On a glass lifter, an 80 mm hub turns on an upright kingpin and carries a bearing plate in front. Two equal parts, one above the other, join hub and plate. They must also stop the swing if its switches fail. The datum is the kingpin axis.

- Hub: 80 mm outside diameter, welded in.
- Bearing plate: flat rear face 185 mm ahead.
- Fixed rib behind the hub: 20 mm thick, on the centre plane, with its edge 58 mm from the axis.
- Working swing: 45 degrees each way. Contact with the rib should come just beyond that.
- Load: 41 kN push or pull per part, toward the plate. Stopping torque: 3 kNm, shared by both.
- 300 a year.

Stops cut into the outline need no extra pieces. The rear of this plate is an arc of 53 mm radius, which passes the rib with 5 mm to spare. It ends in a horn on each side. The horn's flat face lies flush on the rib's flank at 48 degrees, 3 beyond the working range.

The faces meet over 20 mm. At a mean radius of 68 mm, half of 3 kNm gives 22 kN per plate, or 73 MPa on 20 × 15 mm.

The plate is 15 mm S355, laser-cut. Beside the 80.2 mm hole about 28 mm remains on each side, so 41 kN gives some 49 MPa. Toward the front it widens to 160 mm for a long weld on the bearing plate.

CAD program (FreeCAD, mm):

```python
"""Knuckle web."""

import math
import FreeCAD as App
import Part
from FreeCAD import Vector

SWING_RANGE = (-45, 45)
THICK = 20
STOUT = 15
HUB_D = 80
SWING_STOP_R = 58
SWING_OVERRUN = 3
PLATE_X = 185  # from the kingpin


def sin(a):
    return math.sin(math.radians(a))


def cos(a):
    return math.cos(math.radians(a))


def polar(r, a, about=(0, 0)):
    return about[0] + r * cos(a), about[1] + r * sin(a)


def closed(runs):
    """A face from corners (one point) and arcs (three points), joined by straights."""
    edges = []
    for run, following in zip(runs, runs[1:] + runs[:1]):
        run, following = [Vector(*p) for p in run], Vector(*following[0])
        if len(run) == 3:
            edges.append(Part.Arc(*run).toShape())
        if (run[-1] - following).Length > 1e-6:
            edges.append(Part.LineSegment(run[-1], following).toShape())
    return Part.Face(Part.Wire(edges))


def holes(shape, d, places):
    """Through holes; a tapped one is drawn at its thread's diameter."""
    for x, y in places:
        shape = shape.cut(Part.makeCylinder(d / 2, STOUT + 2, Vector(x, y, -1)))
    return shape


turn = 180 - SWING_RANGE[1] - SWING_OVERRUN
root, heel = (polar(THICK / 2, turn - 90, polar(r, turn)) for r in (SWING_STOP_R - 6, SWING_STOP_R + 20))  # lies flat on the swing stop just past each end
flank = [heel, (PLATE_X - 15, 80), (PLATE_X, 80)]
plate = closed([[root, (-math.hypot(*root), 0), (root[0], -root[1])], *[[(x, -y)] for x, y in flank], *[[p] for p in flank[::-1]]]).extrude(Vector(0, 0, STOUT))
plate = holes(plate, HUB_D + 0.2, [(0, 0)])

result = plate
Part.show(result)
```
